Design the piece that ties a worm gearbox to the bearing housing of a chuck shaft. The gearbox is carried by the shaft itself and must not be forced out of line with it. The datum is the housing's rear face, on the shaft axis.

- Housing: four M8 screws come through it from the front, on an 84 mm square, in 9 mm holes. They reach 15 mm past its face.
- Shaft: a locknut 45 mm in diameter stands 9 mm out of the housing. The bearing ring around it is 55 mm.
- Gearbox: a face 120 mm wide, from 60 mm above the axis to 84 mm below, with a 70 mm spigot 3 mm high, and four M8 threads 14 mm deep on an 85 mm circle, at 45° to the sides. The hub of its wheel, 40 mm in diameter, stands out 2.5 mm.
- If one chuck jams, it holds back 168 N m.
- Indoors, in wood dust. 400 a year.

Shaft and housing already fix the gearbox's place, so a second register would fight the bearings. The flange therefore centres only on the gearbox, with a 70 mm recess 4 mm deep. Its front face is plain, and the play in the housing's 9 mm holes lets it settle before the screws are tightened.

Friction then holds the torque. 168 N m at the screws' 59 mm radius is 2.8 kN. Four M8 screws at about 12 kN each, with a friction of 0.15, hold about 7 kN.

Aluminium 6061 plate, 17 mm thick, gives those screws 15 mm of thread. It also leaves 5.5 mm between locknut and wheel hub. A 56 mm bore clears the locknut and the bearing ring.

The gearbox screws go in from the front with their heads sunk 8.5 mm, so the face lies flat on the housing. The outline is laser-cut as a 120 mm square, as wide as the gearbox, then both sides are faced and the recess is bored.

CAD program (OpenSCAD, mm):

```openscad
// Gearbox flange.

$fn = 96;
eps = 0.01;

BOTH = [-1, 1];

// M8 screws
CLEARANCE = 9;
COUNTERBORE = 15;
THREAD = 8;

function corners(a, b) = [for (i = BOTH, j = BOTH) [i * a / 2, j * b / 2]];
function polar(radius, degrees) = [radius * cos(degrees), radius * sin(degrees)];

FLANGE_T = 17;
FLANGE_BORE = 56;
FLANGE_RECESS = 4;
FLANGE_SPOTS = corners(84, 84);
CASE_W = 120;
CASE_R = 10;
CASE_SPIGOT = 70;
CASE_FACE_SPOTS = [for (k = [0:3]) polar(42.5, 45 + 90 * k)];
SINK = 8.5;

module oblong(w, h, radius) {
    offset(r = radius)
        square([w - 2 * radius, h - 2 * radius], center = true);
}

// A through hole from the underside, with an optional counterbore.
module drill(d, depth, sink_d = 0, sink = 0) {
    translate([0, 0, -eps])
        cylinder(d = d, h = depth + 2 * eps);
    if (sink > 0)
        translate([0, 0, -eps])
            cylinder(d = sink_d, h = sink + eps);
}

// A seat with a lead-in.
module bore(d, depth, lead = 0.5) {
    rotate_extrude()
        polygon([
            [0, -depth],
            [d / 2, -depth],
            [d / 2, -lead],
            [d / 2 + lead, 0],
            [d / 2 + lead, eps],
            [0, eps]
        ]);
}

module flange() {
    difference() {
        linear_extrude(FLANGE_T)
            oblong(CASE_W, CASE_W, CASE_R);

        translate([0, 0, -eps])
            cylinder(d = FLANGE_BORE, h = FLANGE_T + 2 * eps);

        translate([0, 0, FLANGE_T])
            bore(CASE_SPIGOT, FLANGE_RECESS);

        for (spot = CASE_FACE_SPOTS)
            translate(spot)
                drill(CLEARANCE, FLANGE_T, COUNTERBORE, SINK);

        for (spot = FLANGE_SPOTS)
            translate(spot)
                drill(THREAD, FLANGE_T);
    }
}

flange();
```
